An operator stands at a saw's control console and types orders. The console needs a ledge in front for a keyboard and mouse.

Heights are from the console's lower edge.

- Keyboard 440 × 160 mm, with space beside it to move a mouse.
- The console's face is 2 mm steel, flat and 820 mm wide. The shelf is welded to it, and the face is stiffened inside at 120, 320 and 539 mm from its left end, and by the console's side wall at its right end.
- An opening in the face starts at 50 mm and push buttons above that; both must stay free.
- Nothing may hang below the console.
- People lean on it: 300 N at the front edge, without lasting bend.
- Forearms and hands rest on the edges.
- It is coated together with the console.
- One a console, 60 a year.

The load decides the shape. 300 N at the front of a 430 mm deep shelf gives 129 N·m at the console. A flat 2 mm sheet 698 mm wide would see about 277 MPa there and could stay bent. With a 40 mm flange turned down along each side, the same sheet sees about 65 MPa. These flanges press on the console's face, so they stand where it is stiffened: one at 120 mm from its left end, the other beside the side wall at its right end. That makes the shelf 698 mm wide.

So the shelf is one piece of 2 mm DC01, laser-cut and folded down on three sides. The front flange stiffens the edge that people lean on and gives forearms a rounded bend instead of a cut edge. It stops 6 mm short of each side, which leaves the corners open for the press brake. Hands can reach the flanges' ends at these corners and their lower edges, which the laser leaves sharp, with a square point at each end of the front flange and at the front of each side flange. So these four points are rounded to 5 mm, which the laser does as it cuts the blank. Before coating, all cut edges are broken by 0.5 mm, except at the back, where the shelf is welded to the console.

At 698 × 430 mm it holds the keyboard with some 250 mm beside it for the mouse. The total height of 40 mm starts level with the console's lower edge and ends 10 mm below the opening.

The model, in FreeCAD:

```python
"""Keyboard shelf, drawn where it stands on the saw.

x runs to the operator's right, y toward the console and z up from the floor.
The console's lower edge is at z = 1085, and its face at y = 3830, from x = 600 to 1420.
"""

import FreeCAD as App
import Part
from FreeCAD import Vector

SHEET = 2  # thickness
CONSOLE_Y = (3830, 4050)
DESK_X, DESK_Y, DESK_Z = (720, 1418), (3400, CONSOLE_Y[0]), (1085, 1125)


def folded(way, corners, t):
    """Sheet bent along way, and as long as it. corners follow the outer face, and the metal lies to their left
    when way points at the viewer; the inside radii are t."""
    points = [Vector(*c) for c in corners]
    runs = [(b - a).normalize() for a, b in zip(points, points[1:])]
    lefts = [way.cross(run).normalize() for run in runs]
    reach = 2 * t
    sides = []
    for depth in (0, t):
        side = []
        start = points[0] + lefts[0] * depth
        for k in range(len(runs) - 1):
            centre = points[k + 1] + (lefts[k] + lefts[k + 1]) * reach
            arc = [centre + n * (depth - reach) for n in (lefts[k], (lefts[k] + lefts[k + 1]).normalize(), lefts[k + 1])]
            side.append(Part.LineSegment(start, arc[0]).toShape())
            side.append(Part.Arc(*arc).toShape())
            start = arc[2]
        side.append(Part.LineSegment(start, points[-1] + lefts[-1] * depth).toShape())
        sides.append(side)
    first_end = Part.LineSegment(points[0], points[0] + lefts[0] * t).toShape()
    last_end = Part.LineSegment(points[-1], points[-1] + lefts[-1] * t).toShape()
    outline = Part.Wire(sides[0] + [last_end] + sides[1][::-1] + [first_end])
    return Part.Face(outline).extrude(way)


(left, right), (front, back), (low, high) = DESK_X, DESK_Y, DESK_Z
desk = folded(
    Vector(0, front + 6 - back, 0),
    [(right, back, low), (right, back, high), (left, back, high), (left, back, low)],
    SHEET,
)
lip = folded(
    Vector(right - left - 12, 0, 0),
    [(left + 6, front + 50, high), (left + 6, front, high), (left + 6, front, low)],
    SHEET,
)
p = desk.fuse(lip).removeSplitter()

# The flanges' lower front corners, which hands meet; the cut edges are also broken by 0.5, which isn't drawn
corner_edges = [
    e for e in p.Edges
    if e.CenterOfMass.z < low + 0.01 and e.CenterOfMass.y < front + 10 and e.Length < SHEET + 0.01
]
result = p.makeFillet(5, corner_edges)
Part.show(result)
```
